In a rod lock, a steel ball 9.96 mm across is the pivot of the gripping ring. This part carries the ball in the lock's aluminium housing.

- The housing wall is 7 mm thick and can be bored from outside. Its outer face must stay flush. Slots in that face limit the bore to about 18 mm across, and a 2 mm pin hole, 9.2 mm from the bore's centre, limits it to about 14. Anodising closes the bore by about 0.025 mm.
- The ball's centre lies 3 mm below the outer face. The ball goes in from outside, after this part, and must be free to slide a little along the hole.
- Load: 1.08 kN across the hole, while the ball rocks through up to 3.5°. Play across the hole: 0.05 mm at most.
- Greased, with the outside open to workshop air.

Yearly need: 1,200.

A ball in a straight hole touches it over a narrow band, and 1.08 kN there would dent the aluminium. I therefore put a hard sleeve between them. It is turned from 42CrMo4, hardened through to 50 HRC, and ground inside and out.

The bore is straight, not cupped, so the ball can slide along it and drop in from outside. It is ground to 10.02 mm before pressing. With the anodising the press is about 0.045 mm, but the aluminium gives way by more than half of that, and the bore closes by only about 0.018 mm, to about 10. That leaves about 0.04 mm of play. A bore of 10.03 mm would leave about 0.052 mm, just over the 0.05 allowed. The sleeve is 6 mm long, so the ball's centre sits at mid-length, and 1 mm of housing wall remains as a shoulder.

The outside is 13.02 mm. Anodising in a 13 mm bore roughly doubles that press. The larger chamfers, 0.5 mm, are where they guide assembly: outside at the inner end, and in the bore at the outer end.

The model, in CadQuery:

```python
"""Pivot seat."""

import cadquery as cq

CLOSE_IN = 0.02  # the bore is ground this much wider than PIVOT_HOLE; pressing in closes it by about 0.018
LEAD, BREAK = 0.5, 0.3  # lead-in chamfer, broken edge
PIVOT_HOLE = 10
SEAT_D = 13
SEAT_L = 6
SEAT_PRESS = 0.02

INNER, OUTER = cq.selectors.RadiusNthSelector(0), cq.selectors.RadiusNthSelector(-1)

seat = (
    cq.Workplane("YZ")
    .circle((SEAT_D + SEAT_PRESS) / 2)
    .circle((PIVOT_HOLE + CLOSE_IN) / 2)
    .extrude(SEAT_L)
    .faces("<X").edges(OUTER).chamfer(BREAK)
    .faces(">X").edges(OUTER).chamfer(LEAD)
    .faces("<X").edges(INNER).chamfer(LEAD)
    .faces(">X").edges(INNER).chamfer(BREAK)
)

result = seat
```
